Design the wheel by which a user feeds a tailstock's quill. A 30 N push at the rim must give at least 0.9 Nm; a hard pull gives 5 Nm.

Measure from the rear face of the cap, along the screw's axis. The cap has a 20 mm boss carrying a thrust washer of the same diameter, whose face is at 3.5 mm; the wheel runs against it with 0.1 mm play. The feed screw has a 9.97 mm journal ending at 15.4 mm, with a flat 1.5 mm deep and 8 mm long centred at 7.9 mm. An M8 stud follows, to 28.4 mm. It takes a 16 mm washer and a nut, 13 mm across flats, which must bear on the wheel and not on the journal's end.

The axis is 65 mm above the table; leave 30 mm there for knuckles. Fingers also need 15 mm between rim and cap. The wheel may reach 40 mm back. Bare hands, wood dust, 3,000 a year.

The wheel is 67 mm across: 30 N x 33.5 mm is 1.0 Nm, and 31.5 mm remains above the table. It is sand cast in iron, since a pattern is cheap at 3,000 a year and only hub and rim need machining. Polishing and chrome give a smooth, rust-resistant grip.

Four dished spokes carry the rim back, leaving 18 mm for fingers in front of it and room for the nut inside the dish. The spokes are 11 to 12 mm wide and 5 to 6.5 mm high along the axis, which leaves them about 3.7 mm thick where they slope most, with 1.5 mm fillets at their roots. The boss has 1 degree of draft.

The hub is 16 mm long and ends 1 mm beyond the journal, so the nut's washer bears on the hub. Its front is turned to 25 mm, with a recess 20.6 mm across and 3.2 mm deep. The recess covers the thrust washer against dust, and its floor is the running face. An M6 cross hole, 7.5 mm from the hub's front, puts a set screw on the journal's flat to carry the torque.

The part in CadQuery (millimetres):

```python
"""Handwheel; z runs back from the hub's front, 0.4 mm behind the cap's rear face."""

from math import radians, sqrt, tan
import cadquery as cq

EDGE = 0.5  # broken edges
FEED_D = 10
WHEEL_D, RIM_T, RIM_Z, RIM_BORE, RIM_INSIDE_R = 67, 11, 23.5, 50, 7
HUB_D, HUB_TURNED_L, HUB_L = 25, 9, 16
HUB_RECESS_D, HUB_RECESS_L = 20.6, 3.2  # its floor runs on the thrust washer
BOSS_D, DRAFT = 28, 1
SPOKES, SPOKE_CORNER, SPOKE_ROOT = 4, 2.2, 1.5
SPOKE_ROWS = [(10, 12, 12, 5), (15, 13, 12, 5.5), (19, 18, 11.5, 6.5), (23, 22.5, 11, 6), (28, 23.5, 11, 5)]  # radius, z, width, height
SET_SCREW_D = 6
SET_SCREW_Z = 7.5


def boss_d(z):
    """Diameter of the handwheel's drafted boss."""
    return BOSS_D + 2 * z * tan(radians(DRAFT))


def is_rim(edge, d, z):
    """Whether a circular edge has that diameter and lies at that height."""
    return abs(2 * edge.radius() - d) < 0.001 and abs(edge.Center().z - z) < 0.001


def wheel_blank():
    """Rim, boss and dished spokes, without the casting's stock for machining."""
    sections = []
    for radius, z, width, height in SPOKE_ROWS:
        section = cq.Workplane("YZ", origin=(radius, 0, z)).rect(width, height).val()
        sections.append(section.fillet2D(SPOKE_CORNER, section.Vertices()))
    spoke = cq.Solid.makeLoft(sections)
    spokes = (
        cq.Workplane("XY")
        .polarArray(0, 180 / SPOKES, 360, SPOKES)
        .eachpoint(lambda loc: spoke.moved(loc))
    )

    # the rim's outer and inner arcs meet at corner_x, corner_h above and below RIM_Z
    rim_x = (WHEEL_D - RIM_T) / 2
    spacing = RIM_BORE / 2 + RIM_INSIDE_R - rim_x
    offset = (spacing**2 + (RIM_T / 2) ** 2 - RIM_INSIDE_R**2) / (2 * spacing)
    corner_x = rim_x + offset
    corner_h = sqrt((RIM_T / 2) ** 2 - offset**2)
    rim = (
        cq.Workplane("XZ")
        .moveTo(corner_x, RIM_Z - corner_h)
        .threePointArc((WHEEL_D / 2, RIM_Z), (corner_x, RIM_Z + corner_h))
        .threePointArc((RIM_BORE / 2, RIM_Z), (corner_x, RIM_Z - corner_h))
        .close()
        .revolve(360, (0, 0, 0), (0, 1, 0))
    )
    boss = cq.Workplane(obj=cq.Solid.makeCone(boss_d(0) / 2, boss_d(HUB_L) / 2, HUB_L))

    # the short curved edges are the spoke roots, the long ones run along the spokes
    return (
        rim.union(boss)
        .union(spokes)
        .edges()
        .filter(lambda e: e.geomType() not in ("LINE", "CIRCLE") and e.Length() < 10)
        .fillet(SPOKE_ROOT)
    )


wheel = (
    wheel_blank()
    .cut(cq.Workplane("XY").circle(BOSS_D).circle(HUB_D / 2).extrude(HUB_TURNED_L))
    .cut(cq.Workplane("XY").circle(FEED_D / 2).extrude(HUB_L))
    .cut(cq.Workplane("XY").circle(HUB_RECESS_D / 2).extrude(HUB_RECESS_L))
    .edges("%CIRCLE")
    .filter(lambda e: is_rim(e, HUB_D, 0) or is_rim(e, FEED_D, HUB_RECESS_L))
    .chamfer(EDGE)
    .cut(
        cq.Workplane("YZ", origin=(0, 0, SET_SCREW_Z))
        .circle(SET_SCREW_D / 2)
        .extrude(BOSS_D / 2 + 1)
    )
)

result = wheel
```
